- Holds the rubber buffer that ends the swing of a robot's elbow.
- It is fixed in the underside of an arm cast in aluminium that yields at about 200 MPa. The boss there takes a blind bore up to 26 mm across and 26 mm deep.
- Below the arm it carries a urethane ring: 40 mm outside, 16 mm bore, 22 mm long, bonded on.
- In a crash the ring strikes a fixed peg. The side force is 12 kN, centred 12 mm below the arm's underside, from either side.
- It must never work loose or need tightening.
- 200 pieces a year.

The ring's bore fixes the shank at 16 mm, and that is the weak section. 12 kN at 12 mm is 144 N m; on a modulus of 400 mm³ that makes 360 MPa. Mild steel would bend, so the pin is turned from quenched and tempered 42CrMo4 bar.

The casting is the other limit. A 16 mm foot, 24 mm deep, bears over the 22.5 mm between its chamfers and would press on the bore's edge with about 245 MPa, over the casting's yield. A foot of 24 mm lowers that to about 160 MPa, so the pin steps up to that.

The foot is 0.03 mm over its bore and pressed in. With no thread, nothing can turn loose. A solid pin, though, would shut air into the blind bore: squeezed into the chamfer at the floor, it could push back with over 12 kN, and hold the foot off the floor or creep it out. So a 4 mm vent is drilled right through along the pin's axis, which takes under 1% off the shank's modulus. The step lies flush with the arm's underside, so the ring's end lies flat. The shank is 22 mm long, as the ring is, and chamfers lead both ends in.

The model, in FreeCAD:

```python
"""Buffer pin. Its foot is pressed into the arm, and the elbow's buffer is bonded on its shank."""

import math

import FreeCAD as App
import Part
from FreeCAD import Vector

FIT = 0.03
LEAD = 0.5  # lead-in chamfer
ELBOW_BUFFER_H = 22
PIN_D = 16
PIN_FOOT_D = 24
PIN_VENT_D = 4  # lets the air out of the blind bore
PIN_IN = 24
PEG_PRESS = 0.03


def chamfered(profile):
    """The corners (r, z) of a half section; a third number chamfers that corner."""
    points = []
    for k, (r, z, *size) in enumerate(profile):
        for other in (profile[k - 1], profile[(k + 1) % len(profile)]) if size else ():
            way = math.dist((r, z), other[:2])
            points.append((r + (other[0] - r) * size[0] / way, z + (other[1] - z) * size[0] / way))
        points += [] if size else [(r, z)]
    return points


def half_section(profile):
    points = [Vector(r, 0, z) for r, z in chamfered(profile)]
    return Part.Face(Part.makePolygon(points + points[:1]))


BUFFER_PIN = [(PIN_VENT_D / 2, -ELBOW_BUFFER_H), ((PIN_D - FIT) / 2, -ELBOW_BUFFER_H, 1), ((PIN_D - FIT) / 2, 0),
              ((PIN_FOOT_D + PEG_PRESS) / 2, 0, LEAD), ((PIN_FOOT_D + PEG_PRESS) / 2, PIN_IN, 1), (PIN_VENT_D / 2, PIN_IN)]

pin = half_section(BUFFER_PIN).revolve(Vector(0, 0, 0), Vector(0, 0, 1), 360)

result = pin
Part.show(result)
```
